Behind a 480 V inlet's face, this piece houses the wire terminals, insulates them from each other and takes 80 N of push from each. From its front face backward: five hexagonal terminals, 20 mm across flats and 48 mm long, stand on a 42.5 mm circle with a flat outward; each has M12 set screws at 24 and 39 mm that reach radius 37.3 when open, and a 12 mm wire bore 2 mm nearer the centre. A 10 mm hexagon in the middle ends at 61 mm, with an M4 screw at 56 mm reaching radius 7.1, and its 4.2 mm bore is 1 mm off centre. The flange offers an 88.2 mm seat 3 mm deep, then an 84.5 mm bore; nothing may pass 69 mm. A front carrier, hollow for 3.5 mm, brings two 6.4 mm posts, 6.5 mm long, at radius 31, 108 degrees either side of the first terminal; a 2.9 mm tapping screw enters each from behind. Insulated wires are up to 14 mm thick, and no loosened set screw may fall out. 4,000 a year.

The job is insulation with deep pockets, so I mould it in PA6-GF30 V0 with the core forming the pockets.

Walls of 2.5 mm part the terminals. Each pocket has 0.6 mm a side at the mouth and draft takes it to 0.1 at the floor, which stops the hexagon turning on its axis, so its screws stay facing their slot. Barriers rise 3.2 mm into the front carrier and block the shortest path across the joint.

Each terminal's two screws share a channel closed by a wall with an 8 mm slot. The key passes; the M12 screw doesn't. The pilot's screw is held the same way behind a 3 mm slot, in a turret that ends at 63.3 mm.

Power wires enter through 14.5 mm sleeves, then a funnel that guides the strands into the bore.

The front plate is 87.6 mm across and 2.8 mm thick. It passes the push to the flange's seat and keeps 0.2 mm of play, so it never holds the sealed joint open.

The model, in build123d:

```python
"""Rear carrier. Its front face lies at z = 12 and z runs forward, so a depth in the brief is 12 - z. The first terminal is on +x."""

from math import cos, radians, sin, tan
from build123d import *

DRAFT = 0.6
RIB = 1.7
PLAY = 0.3
SLOPE = tan(radians(DRAFT))
JOINT_Z = 12
FACE_Z = 19
SEAT_Z = 9
TAIL_Z = -36
PILOT_TAIL_Z = -49
POLES = 5
PIN_R = 42.5 / 2
PIN_COLLAR_H = 1
PLATE_R = 43.8
CELL_WALL = 2.5
WELL_R = 8.7
TURRET_R = 8
CHANNEL_R, CHANNEL_W, HOOD_WALL, SLOT_W = 39.5, 13.4, 2, 8  # an open screw has a turn to spare
PILOT_CHANNEL_R, PILOT_CHANNEL_W, PILOT_SLOT_W = 7.9, 4.6, 3
ENTRY_D, ENTRY_L = 14.5, 6  # sleeves round the wires' insulation
POST_R, POST_ANGLE, POST_D, POST_Z = 31, 108, 6.4, 5.5
CARRIER_SCREW_D = 2.9
TERMINAL_AF = 20
WIRE_D = 12
WIRE_OFFSET = 2
SET_Z = (-12, -27)
PILOT_AF = 10
PILOT_WIRE_D = 4.2
PILOT_OFFSET = 1
PILOT_SET_Z = -44
FLOOR_Z, PILOT_FLOOR_Z = TAIL_Z - PLAY, PILOT_TAIL_Z - PLAY  # play behind the terminals, which float to line up with the connector's contacts
DECK_Z = FACE_Z - PIN_COLLAR_H  # the front carrier's front face; its hollow ends at ROOF_Z
ROOF_Z = DECK_Z - CELL_WALL
POST_PLACES = [Rot(Z=side * POST_ANGLE) * Pos(POST_R, 0) for side in (1, -1)]
OUTWARD = (Align.MIN, Align.CENTER)
UP, DOWN = (Align.CENTER, Align.CENTER, Align.MIN), (Align.CENTER, Align.CENTER, Align.MAX)


def taper(sketch, z0, z1, mode=Mode.ADD):
    """Extrudes a sketch from z0 to z1, narrowing by the draft."""
    for face in sketch.faces():
        with BuildPart(mode=Mode.PRIVATE) as prism:
            extrude(Pos(Z=z0) * face, z1 - z0, dir=(0, 0, 1))
            draft(prism.faces().sort_by(Axis.Z)[1:-1], Plane((0, 0, z0), z_dir=(0, 0, z1 - z0)), DRAFT)
        add(prism.part, mode=mode)


def boss(r, z0, z1, mode=Mode.ADD):
    """A round boss or cored hole from z0 to z1, narrowing by the draft."""
    add(Solid.make_cone(r, r - abs(z1 - z0) * SLOPE, abs(z1 - z0), Plane((0, 0, z0), z_dir=(0, 0, z1 - z0))), mode=mode)


def cells(wall):
    """Five terminal pockets with their screw channels; with a wall, the outline round them."""
    flat, half = TERMINAL_AF / 2 + 0.6 + wall, radians(180 / POLES)
    apex, hood = (CELL_WALL - wall) / 2 / sin(half), min(wall, HOOD_WALL)
    with BuildSketch() as cell:
        with Locations((PIN_R, 0)):
            Trapezoid(6 * flat * tan(radians(30)), 2 * flat, 60, rotation=-90)
        Polygon((apex, 0), (apex + 60 * cos(half), -60 * sin(half)), (apex + 60 * cos(half), 60 * sin(half)), align=None, mode=Mode.INTERSECT)
        with Locations((PIN_R, 0)):
            RectangleRounded(CHANNEL_R + hood - PIN_R, CHANNEL_W + 2 * hood, 0.6 + hood, align=OUTWARD)
    with BuildSketch() as star:
        with PolarLocations(0, POLES):
            add(cell.sketch)
        if wall:
            Circle(PIN_R)
    return star


def pockets():  # room for the terminals, the pilot and the screw posts
    with BuildPart() as room:
        taper(cells(0), JOINT_Z, FLOOR_Z)
        boss(WELL_R, JOINT_Z, FLOOR_Z)
        with Locations((0, 0, FLOOR_Z)):  # lead-in
            Cone(PILOT_AF / 2, WELL_R - (JOINT_Z - FLOOR_Z) * SLOPE, 2, align=DOWN)
        with BuildSketch(mode=Mode.PRIVATE) as pilot_pocket:  # with its screw fitted, the pilot seats one way only
            RegularPolygon(PILOT_AF / 2 + PLAY, 6, major_radius=False, rotation=30)
            with PolarLocations(0, 1, 180):
                RectangleRounded(PILOT_CHANNEL_R, PILOT_CHANNEL_W, 0.5, align=OUTWARD)
        taper(pilot_pocket, FLOOR_Z, PILOT_FLOOR_Z)
        with Locations(*POST_PLACES):
            boss((POST_D + PLAY) / 2, JOINT_Z, POST_Z)
    return room.part


back, turret, post_floor, crest = FLOOR_Z - CELL_WALL, PILOT_FLOOR_Z - 2, POST_Z - CELL_WALL, ROOF_Z - PLAY
rim = SEAT_Z + 0.2  # end play, so that the carriers never hold the sealed joint open
with BuildPart() as carrier:
    boss(PLATE_R, JOINT_Z, rim)
    taper(cells(CELL_WALL), rim, back)
    with BuildSketch(mode=Mode.PRIVATE) as pilot_hood:
        Circle(TURRET_R)
        with PolarLocations(0, 1, 180):
            RectangleRounded(PILOT_CHANNEL_R + RIB, PILOT_CHANNEL_W + 2 * RIB, 0.5 + RIB, align=OUTWARD)
    taper(pilot_hood, back, turret)
    with Locations(*POST_PLACES):
        boss(POST_D / 2 + CELL_WALL, rim, post_floor)
        boss(CARRIER_SCREW_D / 2 + 0.2, post_floor, POST_Z, Mode.SUBTRACT)
    add(pockets(), mode=Mode.SUBTRACT)
    # Barriers reach into the front carrier
    with BuildSketch(mode=Mode.PRIVATE) as barriers:
        Circle(WELL_R + RIB)
        with PolarLocations(0, POLES, 180 / POLES):
            Rectangle(POST_R - POST_D / 2 - 0.6, RIB, align=OUTWARD)
    taper(barriers, JOINT_Z, crest)
    boss(WELL_R + 0.1, crest, JOINT_Z, Mode.SUBTRACT)
    # Wire entries: a sleeve for the insulation, then a funnel for the strands
    with PolarLocations(PIN_R - WIRE_OFFSET, POLES):
        boss(ENTRY_D / 2 + RIB, back, back - ENTRY_L)
        boss(ENTRY_D / 2 + ENTRY_L * SLOPE, back - ENTRY_L, back, Mode.SUBTRACT)
        with Locations((0, 0, back)):
            Cone(ENTRY_D / 2, WIRE_D / 2 + PLAY, CELL_WALL, align=UP, mode=Mode.SUBTRACT)
    with Locations((PILOT_OFFSET, 0)):
        boss(PILOT_WIRE_D / 2 + 0.75, turret, PILOT_FLOOR_Z, Mode.SUBTRACT)
    # Key slots, narrower than the terminal screws, which they keep captive
    with BuildSketch(mode=Mode.PRIVATE) as slots:
        with PolarLocations(CHANNEL_R - 1.5, POLES):
            Rectangle(6, SLOT_W, align=OUTWARD)
    taper(slots, back, max(SET_Z) + SLOT_W / 2, Mode.SUBTRACT)
    with BuildSketch(mode=Mode.PRIVATE) as pilot_slot:
        with PolarLocations(PILOT_CHANNEL_R - 1, 1, 180):
            Rectangle(4, PILOT_SLOT_W, align=OUTWARD)
    taper(pilot_slot, turret, PILOT_SET_Z + PILOT_SLOT_W / 2, Mode.SUBTRACT)

result = carrier.part
```
